- Sits between a smoked lens and the bezel of a touch display. It must hold the lens for life and hide everything behind it except the lit digits and keys.
- Datum: middle of the lens, x across, y up.
- Lens: 118.1 × 94.1, corners of 17 radius.
- Bezel ledge: its opening is 111 × 87, so about 3.5 mm of ledge is left all round. The ledge has four small mould openings at x ±58, y ±11 that must not show.
- Space between ledge and lens: 0.3.
- Digits and lamps: a light mask 46 × 40, centred at (0, 5), ends just behind. Its lit windows lie within x -16 to 17.3 and y -11 to 21.
- Six capacitive keys at x ±35, y 20, 0 and -20: sprung rings, 10 outside and 9.2 inside, press from behind, with a lamp in each.
- Kitchen warmth and steam. 50,000 a year.

One piece can do both jobs: a black PET film, 0.3 thick, with adhesive on both sides. PET does not conduct, so it does not screen the capacitive keys as a metal foil would. Windows and outline are cut in one stroke of a steel-rule die.

The outline equals the lens, so the film bonds the full width of the ledge and covers its four mould openings.

The digits get one window of 41 × 35 with 2.5 radii. It clears all lit windows, yet overlaps the light mask by 2.5 on every side, so the mask's edge stays hidden and no light escapes round it. Separate windows for each segment would have to line up with the mask to a few tenths for no gain.

Each key has an 8 mm round window. That is smaller than the spring's 9.2 bore, so the lamp shines through and the metal ring stays out of sight.

The part in CadQuery (millimetres):

```python
"""Lens film. Adhesive on both sides: it bonds the lens to the bezel and lets only the light of digits and keys through."""

import cadquery as cq

FACE_W = 122
FACE_H = 98
FACE_R = 19
BEZEL_WALL = 1.9
LENS_SEAT = 2.5
KEYS = [(x, y) for x in (-35, 35) for y in (20, 0, -20)]
FILM_T = 0.3
FILM_LAP = 2.5
KEY_WINDOW = 8
MASK_SIZE = (46, 40)
MASK_AT = (0, 5)
LENS_INSET, FILM_WINDOW = BEZEL_WALL + 0.05, [side - 2 * FILM_LAP for side in MASK_SIZE]

plan = cq.Workplane("XY", origin=(0, 0, -LENS_SEAT))

window = (
    plan.center(*MASK_AT)
    .rect(*FILM_WINDOW)
    .extrude(FILM_T)
    .edges("|Z")
    .fillet(FILM_LAP)
)
key_windows = plan.pushPoints(KEYS).circle(KEY_WINDOW / 2).extrude(FILM_T)

film = (
    plan.rect(FACE_W - 2 * LENS_INSET, FACE_H - 2 * LENS_INSET)
    .extrude(FILM_T)
    .edges("|Z")
    .fillet(FACE_R - LENS_INSET)
    .cut(window)
    .cut(key_windows)
)

result = film
```
